Behind a motor's rear bearing, a magnetic code ring (30 outside, 16 bore, 1 thick) has to turn with the shaft. Distances run rearward from the bearing's inner ring. A 0.5 mm shim lies on that ring; the shaft's end is 16.03 mm in diameter and stops at 4.0. The code ring's rear face must lie at 6.1, 0.4 short of a sensor chip. A tube 13.49 across passes through the shaft and on to the rear, and turns slowly on its own. A steel screen with a 21 mm hole occupies 2.5 to 3.0. Speed reaches 2,975 rpm, and the hub must come off again for brake service. One per joint, 2,000 a year.

A press fit on the shaft needs no screws, which would unbalance the rotor. Free-cutting steel grows with the steel shaft, so the 0.03 mm of interference holds when warm. All features are round, and the hub is turned complete and blackened.

The neck is 19.6 mm outside, clears the screen by 0.7 a side and stops on the shim, which sets the chip's gap. The 30 mm flange, 1 thick, backs the whole ring, and gives a puller an edge to hook behind.

The ring's bore is as wide as the shaft, so the ring can't be centred over the shaft's end. Behind that end the hub steps in to a 14.4 mm bore, and this lip carries a 15.95 mm pilot for the ring. The tube still has 0.45 mm of room a side. The pilot is 0.9 long and so stays under the ring's face.

The part in CadQuery (millimetres):

```python
"""Motor code hub. To free the brake, a puller hooks behind its flange and its cone bears in the mouth of the shaft's bore.

z runs forward from the flange's rear face, on which the code ring sits, 5.1 behind the bearing's inner ring."""

import cadquery as cq
from cadquery.selectors import RadiusNthSelector

LEAD, BREAK = 0.3, 0.15  # lead-in chamfer; broken edge
BOND = 0.05
SHAFT_END_D = 16
ABUT_D = 19.6
Z_REAR_BEARING = 21
CODE_D, CODE_BORE, CODE_T, CODE_FLANGE_T, CODE_PILOT_H = 30, 16, 1, 1, 0.9  # the master track lies on d 26.1, the nonius track on d 18.9
CODE_LIP_BORE, CODE_LIP_T = 14.4, 0.6  # behind the shaft's end, the motor's hub steps in to carry the ring's pilot
CHIP_H, CODE_AIR, SHIM_T = 0.9, 0.4, 0.5  # the hub stops on a shim, picked in steps of 0.05 from depths gauged from the rear
CODE_GAP = CHIP_H + CODE_AIR
READER_T = 1
Z_READER = 12.6
Z_MOTOR_CODE = Z_READER + READER_T + CODE_GAP + CODE_T

MOTOR_HUB_H = Z_REAR_BEARING - SHIM_T - Z_MOTOR_CODE
MOTOR_HUB_SECTION = [(CODE_LIP_BORE, -CODE_PILOT_H), (CODE_BORE - BOND, -CODE_PILOT_H), (CODE_BORE - BOND, 0), (CODE_D, 0), (CODE_D, CODE_FLANGE_T),
                     (ABUT_D, CODE_FLANGE_T), (ABUT_D, MOTOR_HUB_H), (SHAFT_END_D, MOTOR_HUB_H), (SHAFT_END_D, CODE_LIP_T), (CODE_LIP_BORE, CODE_LIP_T)]

hub = (
    cq.Workplane("XZ")
    .polyline([(d / 2, z) for d, z in MOTOR_HUB_SECTION])
    .close()
    .revolve(360, (0, 0), (0, 1))
)

# pilot
hub = hub.faces("<Z").edges(RadiusNthSelector(0)).chamfer(BREAK)
hub = hub.faces("<Z").edges(RadiusNthSelector(-1)).chamfer(LEAD)

# flange
hub = hub.edges(RadiusNthSelector(-1)).edges(">Z").chamfer(BREAK)

# front end
hub = hub.faces(">Z").edges(RadiusNthSelector(-1)).chamfer(BREAK)
hub = hub.faces(">Z").edges(RadiusNthSelector(0)).chamfer(LEAD)

result = hub
```
